- Covers one end of a robot's electrical space against dust and drips from the load deck above. Taken off for service.
- Datum: the middle of the frame's flat top; x across, y towards this end.
- Frame top: a steel rim, outside 390 mm each way in x and 605 mm in y, round an opening of 273 and 572 mm. It may be tapped. On each side the rim has a window, from 302 to 356 mm in x and 370 to 500 mm in y, which must be covered too.
- A fixed 2 mm plate lies on the same face and ends at y = 350. It has a notch between x = -160 and 160, back to y = 265, with 12 mm corners. The notch must be covered too.
- Corner brackets stand on the rim beyond the line x + y = 927 mm, on both sides.
- The lowered deck comes within 9 mm of the rim. With it raised, the lid must slide out over the end, where the robot's outer cover stands 42 mm above the rim from y = 603 mm outwards: the lid is first lifted over that.
- 200 a year.

Only 9 mm is free above the rim, and the lid has to slide out under the deck, so it is a flat sheet without flanges. In 2 mm 5052 aluminium it weighs about 1.15 kg, which one person can draw out easily; steel would weigh nearly three times as much.

It rests on the rim at both sides and at the end. A tongue 318 mm wide fills the fixed plate's notch, with 1 mm of gap all round. Taking off this one lid thus also opens the space between the two arms of the fixed plate. But the gap lies open over the electrical space for some 0.7 m, so the lid alone does not keep out dust and drips there. Waterproof adhesive tape 25 mm wide therefore covers the whole joint, and laps 12 mm onto the lid and onto the fixed plate. It is pulled off before the lid is lifted, and must be renewed whenever the lid has been off: without it the joint is open again.

The outer corners are cut off by 84 mm, which keeps them about 15 mm from the corner brackets.

Four M4 button-head screws hold it to threads in the rim, two at the sides and two at the end. Lid and heads together stand less than 5 mm high, under the lowered deck. The sheet is laser-cut and powder-coated, with no bends.

The model, in build123d:

```python
"""End lid."""

from build123d import *

LENGTH = 1333
WIDTH = 902
PROUD = 3  # the corner caps over the covers
FACE_X, FACE_Y = WIDTH / 2 - PROUD, LENGTH / 2 - PROUD
SKIN = 2
SETBACK = 65  # from a cover's face to the frame wall
CLEAR = {3: 3.4, 4: 4.5, 5: 5.5, 6: 6.6, 8: 9}  # ISO 273 medium
WALL_X = FACE_X - SETBACK
WALL_Y = FACE_Y - SETBACK
END_LID_SCREWS = [(s * x, y) for x, y in ((372, 480), (110, 585)) for s in (-1, 1)]
BRIDGE_Y = (190, 350)
BRIDGE_NOTCH = (160, 265)
CUT = Mode.SUBTRACT


def span(u0, u1, v0, v1, radius=0, mode=Mode.ADD):
    """A rectangle in the open sketch, by its edges."""
    with Locations(((u0 + u1) / 2, (v0 + v1) / 2)):
        if radius:
            RectangleRounded(abs(u1 - u0), abs(v1 - v0), radius, mode=mode)
        else:
            Rectangle(abs(u1 - u0), abs(v1 - v0), mode=mode)


def pierce(d, spots):
    """Round holes in the open sketch. A hole at a screw's own diameter is tapped."""
    with Locations(*spots):
        Circle(d / 2, mode=CUT)


with BuildPart() as part:
    with BuildSketch() as sheet:
        span(-WALL_X - 4, WALL_X + 4, BRIDGE_Y[1] + 1, WALL_Y + 4)
        chamfer(sheet.vertices().group_by(Axis.Y)[-1], 84)
        span(1 - BRIDGE_NOTCH[0], BRIDGE_NOTCH[0] - 1, BRIDGE_NOTCH[1] + 1, WALL_Y, 11)  # fills the fixed plate's notch; the joint is taped over
        pierce(CLEAR[4], END_LID_SCREWS)
    extrude(amount=SKIN)

result = part.part
```
